A ball nut, 28 mm across, sits in the bored end of an aluminium piston, and this part keeps it there. Taking the nut's upper face as zero, the piston ends at 4 mm and has an M29 × 0.75 thread from 0.3 mm upward; a bearing lies 2 mm beyond the piston's end, so nothing may stand proud. A 16 mm screw turns through the middle, and in the retracted position a turning flange 23 mm across dips up to 3 mm into the opening. If the actuator is driven hard against its lower stop, the nut pulls on this part with up to 3.2 kN. Yearly need: 10,000, fitted by hand.

The pull, the thread and the turning flange leave a narrow ring, so steel suits it better than aluminium. It is turned from free-cutting tube and blackened.

The bore is 24 mm, which leaves 0.5 mm all round the 23 mm flange and a ring 2.5 mm wide. It is 4 mm high and ends flush with the piston. After a 0.5 mm chamfer at each end, 3 mm of thread engages, or four turns. Counting half of that length as metal in shear gives π × 29 × 3 / 2 = 137 mm², and 3.2 kN makes 23 MPa, which the piston's aluminium thread also bears.

There is no room for a hexagon, so a slot 3 mm wide and 1.5 mm deep crosses the upper face for a peg spanner. The thread is set with medium thread locker, as the actuator's shaking could otherwise unscrew so short a ring and raise it toward the bearing.

The part in CadQuery (millimetres):

```python
"""Nut ring. Clamps the ball nut in the piston."""

import cadquery as cq

EDGE = 0.5
NUT_RING_D = 29
NUT_RING_BORE = 24
NUT_RING_H = 4
NUT_RING_SLOT = (3, 1.5)

slot_width, slot_depth = NUT_RING_SLOT

ring = (
    cq.Workplane("XY")
    .circle(NUT_RING_D / 2)
    .extrude(NUT_RING_H)
    .edges("%CIRCLE")
    .chamfer(EDGE)
    .faces(">Z")
    .workplane()
    .hole(NUT_RING_BORE)
)
ring = (
    ring.faces(">Z")
    .workplane(origin=(0, 0, NUT_RING_H))
    .rect(NUT_RING_D + 1, slot_width)
    .cutBlind(-slot_depth)  # for a peg spanner
)

result = ring
```
